- Carries two motors, one above and one below, on the end of a drone's arm.
- Datum: where the rotor axis crosses the arm's axis; x outward, z up.
- The arm is a flat oval tube, 40 wide × 80 mm high with a 1.8 mm wall, ending at x 50.
- Each motor sits on a plate whose inner face lies at z ±51. The plate's lugs straddle a 30 mm width and take M5 cross bolts at x ±24, z ±45.5.
- Controller mounts: a 10 mm spacer crosses at x 40, z 0, and M3 bolts at x 40, z ±45.5.
- Motor leads leave the tube on both sides, near x 0. Each motor's leads are drawn in with their plug, 30 × 16 mm and 34 mm long. A rubber trim, 1 mm thick, covers the opening's cut edges.
- Each rotor gives 278 N of lift and up to 20 N m about z, with vibration at 49 to 62 Hz.
- Outdoors. 600 a year.

Everything the motors need has the same section along the arm, so this is an 84 mm length of 6061-T6 extrusion. An oval sleeve with a 2.3 mm wall slides over the tube with 0.2 mm all round for glue. An extruded opening of this height usually varies by ±0.5 mm or more, and at 80.4 - 0.5 = 79.9 mm it would not go on. So the die must be corrected until its sample slides over the largest tube with 0.1 mm foil on every side, which keeps room for the glue, and each batch is tried the same way before it is milled. A hollow ridge above and below forms the motors' seats.

An extruded ridge is not accurate enough for lugs that must fit closely. It is drawn 0.4 mm full and milled to 30 mm wide, with its top 51 mm from the arm's axis. A 0.6 mm bevel leads the lugs on. Motor torque reaches the ridge at bolts 48 mm apart, as 20/0.048 = 420 N, which its two 3 mm side walls take.

The lead opening is 40 × 28 mm with 10 mm corners, on both sides. I keep it short, between the lugs' bolts, because a longer one would soften the arm's end in twist. The pod twists about the arm at 53 to 58 Hz, above hover at 49 Hz but below full speed at 62 Hz. The rotors therefore meet this resonance at 3,180 to 3,480 rpm. They cannot be kept from staying there, because steering, a climb or a failed motor sets their speed. So an arm with its pod must be run at these speeds on a stand before any flight. If it shakes hard or its glue cracks, the arm must become more than (62/53)² = 1.37 times as stiff in twist, which this bracket alone cannot give. The spacer's cross hole pins the sleeve to the tube should the glue fail.

CAD program (build123d, mm):

```python
"""Pod bracket."""

import math
from functools import cache
from build123d import *

MOTOR_Z = 56
PLATE_T = 5
LUG_X = 24
LUG_BOLT_Z = 45.5
RIDGE_W, BRACKET_WALL, BRACKET_FROM, BRACKET_TO = 30, 2.3, -34, 50
RIDGE_STOCK, RIDGE_FOOT, RIDGE_HOLLOW, LEAD_IN = 0.4, 40, 24, 0.6  # the ridges are extruded full and milled to size, down to their foot
CABLE_SLOT_L = 40
CABLE_SLOT_H = 28
CABLE_SLOT_R = 10
CABLE_SLOT_X = 0
CARRIER_OUTER_BOLT = 40
CARRIER_EAR_HOLE = 3.4
SPACER_HOLE = 10.1
TUBE_W = 40
TUBE_H = 80
BOND = 0.2
BOTH = (1, -1)
PLATE_Z = MOTOR_Z - PLATE_T
BRACKET_HALF = TUBE_W / 2 + BOND + BRACKET_WALL
BORE = (TUBE_W + 2 * BOND, TUBE_H + 2 * BOND)


def both(values):
    return [s * v for v in values for s in BOTH]


def four(x, y):
    return [(i * x, j * y) for i in BOTH for j in BOTH]


def outline(corners):
    """A face through corners (x, y) or (x, y, radius)."""
    spots, runs = [Vector(c[0], c[1]) for c in corners], []
    for k, spot in enumerate(spots):
        radius = corners[k][2] if len(corners[k]) > 2 else 0
        back, ahead = (spots[k - 1] - spot).normalized(), (spots[(k + 1) % len(spots)] - spot).normalized()
        half = math.acos(max(-1, min(1, back.dot(ahead)))) / 2
        reach = radius / math.tan(half)
        runs.append([spot + back * reach, spot + (back + ahead).normalized() * (radius / math.sin(half) - radius), spot + ahead * reach] if radius else [spot])
    edges = []
    for run, after in zip(runs, runs[1:] + runs[:1]):
        if len(run) == 3:
            edges.append(Edge.make_three_point_arc(*run))
        if (after[0] - run[-1]).length > 1e-6:
            edges.append(Edge.make_line(run[-1], after[0]))
    face = Face(Wire(edges))
    return face if face.normal_at().Z > 0 else -face


def oval(width, height):
    """A flat oval, standing."""
    return outline([(x, y, width / 2) for x, y in ((width / 2, -height / 2), (width / 2, height / 2), (-width / 2, height / 2), (-width / 2, -height / 2))])


def bores(points, way, diameter, depth):
    """Holes that start at the points and run along the way."""
    return [Solid.make_cylinder(diameter / 2, depth, Plane(origin=p, z_dir=way)) for p in points]


def mouth(plane, width, height, r, depth):
    """The bevel round an opening with round corners. The plane lies on the face, and looks out of it."""
    with BuildPart() as bevel:
        for z, grow in ((-depth, 0), (0, depth)):
            with BuildSketch(plane.offset(z)):
                add(outline([(i * (width / 2 + grow), j * (height / 2 + grow), r + grow) for i, j in ((1, -1), (1, 1), (-1, 1), (-1, -1))]))
        loft(ruled=True)
    return bevel.part


CARRIER_EAR_BOLTS = [(CARRIER_OUTER_BOLT, z) for z in both([LUG_BOLT_Z])]


def bracket_section():
    with BuildSketch() as hollows:
        Rectangle(RIDGE_HOLLOW, 2 * (PLATE_Z - BRACKET_WALL))
        add(oval(2 * BRACKET_HALF, BORE[1] + 2 * BRACKET_WALL), mode=Mode.SUBTRACT)
        fillet(vertices(), 1)
    with BuildSketch() as section:
        add(oval(2 * BRACKET_HALF, BORE[1] + 2 * BRACKET_WALL))
        RectangleRounded(RIDGE_W + 2 * RIDGE_STOCK, 2 * (PLATE_Z + RIDGE_STOCK), RIDGE_STOCK)
        add([oval(*BORE), hollows.sketch], mode=Mode.SUBTRACT)
    return section.sketch


def cable_slot():
    """The window in both sides of the arm, through which the leads reach the controllers."""
    with BuildPart() as slot:
        with BuildSketch(Plane.XZ):
            with Locations((CABLE_SLOT_X, 0)):
                RectangleRounded(CABLE_SLOT_L, CABLE_SLOT_H, CABLE_SLOT_R)
        extrude(amount=TUBE_W, both=True)
    return slot.part


@cache
def make_pod_bracket():
    """A length of profile, bonded over the tube's end; the spacer of the outer bolt pins it there."""
    half, top = RIDGE_W / 2, PLATE_Z
    with BuildPart() as bracket:
        extrude(Plane.YZ.offset(BRACKET_FROM) * bracket_section(), amount=BRACKET_TO - BRACKET_FROM)
        with BuildSketch(Plane.YZ.offset(BRACKET_FROM)):  # what is milled off each ridge
            ridge = [(half + 1, RIDGE_FOOT), (half, RIDGE_FOOT), (half, top - LEAD_IN), (half - LEAD_IN, top)]
            with PolarLocations(0, 2):
                add(outline([*ridge, *[(-x, y) for x, y in ridge[::-1]], (-half - 1, top + 1), (half + 1, top + 1)]))
        extrude(amount=BRACKET_TO - BRACKET_FROM, mode=Mode.SUBTRACT)
        add(mouth(Plane.YZ.offset(BRACKET_FROM).reverse(), *BORE, BORE[0] / 2, LEAD_IN), mode=Mode.SUBTRACT)
        add(cable_slot(), mode=Mode.SUBTRACT)
        add(bores([(x, -TUBE_W, z) for x, z in four(LUG_X, LUG_BOLT_Z)], (0, 1, 0), 5.3, 2 * TUBE_W), mode=Mode.SUBTRACT)
        add(bores([(CARRIER_OUTER_BOLT, -TUBE_W, 0)], (0, 1, 0), SPACER_HOLE, 2 * TUBE_W), mode=Mode.SUBTRACT)
        add(bores([(x, -TUBE_W, z) for x, z in CARRIER_EAR_BOLTS], (0, 1, 0), CARRIER_EAR_HOLE, 2 * TUBE_W), mode=Mode.SUBTRACT)
    return bracket.part


result = make_pod_bracket()
```
